Each of a drone's four arms folds down by 80 degrees from a fixed root between two plates 46 apart; that makes 400 roots a year, used in salt air. With x outward from the fold pin and z up from the arm's axis, M3 screws enter from both plates at x -43 and -25, y ±15.5; the 6 mm pin lies along y at z -15, with a 10 × 8 head 6 thick, and draws the root with 2,000 N onto bush flanges 26 apart over their faces. The open arm bears on the root at x = -2 with a 37 mm round face under 29.5 N m of lift, its hook drops to z 17 behind x = -8 and spans anything below z 21.2, the folded arm needs a stop at x = -7.5, and a power plug that fits a 20 mm bore passes along the axis.

Lift turns the arm up about the low pin, so the root needs a firm face high above it. From the pin to the face's upper edge is about 34 mm, and 29.5 N m gives some 870 N there. I mill the root from 6061-T6 and anodise it, because pin seats, stop face and threads must agree.

The body fills the 46 mm bay and is 38 mm wide. A 24 mm slot from the back leaves two 7 mm walls with the M3 threads in their middle, and opens into the 20 mm cable bore.

The fork is 26.2 mm wide, 0.2 mm more than the flanges. One cheek has a reamed 6 mm hole. The other has a slot in which the pin's head slides without turning, so the clamping force reaches the flanges instead of bending the cheeks.

On top, a 6 mm tooth with a notch down to z 15.5 takes the hook, and its chamfer helps the hook ride over. The fork's back stops the folded arm.

CAD program (CadQuery, mm):

```python
"""Arm root."""

import cadquery as cq

PITCH = {2: 0.4, 3: 0.5, 4: 0.7, 5: 0.8}
BAY = 46
FOLD_PIN_Z = -15
FOLD_PIN_D = 6
FOLD_FACE, ROOT_BACK, ROOT_NECK, ROOT_W = -2, -48, -15, 38
FORK_W, FORK_PLAY, FORK_BACK, FORK_TOP, CHEEK_R = 26, 0.2, -7.5, -3, 8
ROOT_SCREWS = [(x, y) for x in (-43, -25) for y in (15.5, -15.5)]
CABLE_WAY = 20
TOOTH_X, TOOTH_Z, TOOTH_CHAMFER, NOTCH_Z = -8, 20, 1, 15.5
PIN_PLAY = 0.05
FOLD_HEAD = (10, 8)


def across_y(y):
    """Sketch in x and z; it extrudes toward -y."""
    return cq.Workplane("XZ", origin=(0, y, 0))


def block(xs, ys, zs):
    size = [b - a for a, b in (xs, ys, zs)]
    return cq.Workplane("XY").box(*size, centered=False).translate((xs[0], ys[0], zs[0]))


def about(size):
    return -size / 2, size / 2


def tapped(body, z, into, size, depth):
    """Blind threads, with the core drilled three pitches deeper."""
    for diameter, deep in ((size, depth), (size - PITCH[size], depth + 3 * PITCH[size])):
        body = body.cut(
            cq.Workplane("XY", origin=(0, 0, z))
            .pushPoints(ROOT_SCREWS)
            .circle(diameter / 2)
            .extrude(into * deep)
        )
    return body


half, far, near = ROOT_W / 2, -FORK_W / 2, FORK_W / 2 + FORK_PLAY

tooth = block((ROOT_NECK, FOLD_FACE), about(ROOT_W), (-BAY / 2, TOOTH_Z)).edges("|X and >Z").fillet(12)
cheeks = block((FOLD_FACE, 0), about(ROOT_W), (FOLD_PIN_Z - CHEEK_R, FOLD_PIN_Z + CHEEK_R))
knuckle = across_y(half).center(0, FOLD_PIN_Z).circle(CHEEK_R).extrude(ROOT_W)
root = (
    block((ROOT_BACK, ROOT_NECK), about(ROOT_W), about(BAY))
    .union(tooth)
    .union(cheeks)
    .union(knuckle)
)

fork = block((FORK_BACK, FORK_BACK + 20), (far, near), (-BAY, FORK_TOP)).edges("|X and >Z").fillet(2.2)
bay = block((ROOT_BACK - 1, ROOT_NECK - 1), (-12, 12), (-BAY, BAY)).edges("|Z and >X").fillet(5.5)
notch = block((ROOT_NECK, TOOTH_X), about(ROOT_W), (NOTCH_Z, BAY))
tooth_edge = (
    across_y(half)
    .polyline([
        (FOLD_FACE - TOOTH_CHAMFER, TOOTH_Z),
        (FOLD_FACE, TOOTH_Z),
        (FOLD_FACE, TOOTH_Z - TOOTH_CHAMFER),
    ])
    .close()
    .extrude(ROOT_W)
)
cable_way = cq.Workplane("YZ", origin=(FOLD_FACE, 0, 0)).circle(CABLE_WAY / 2).extrude(-20)
root = root.cut(fork).cut(bay).cut(notch).cut(tooth_edge).cut(cable_way)

pin_head = (
    across_y(half)
    .center(0, FOLD_PIN_Z)
    .slot2D(FOLD_HEAD[0] + PIN_PLAY, FOLD_HEAD[1] + PIN_PLAY, 90)
    .extrude(half)
)
pin = across_y(0).center(0, FOLD_PIN_Z).circle(FOLD_PIN_D / 2).extrude(half)
root = root.cut(pin_head).cut(pin)

root = tapped(root, BAY / 2, -1, 3, 7)
root = tapped(root, -BAY / 2, 1, 3, 7)

result = root
```
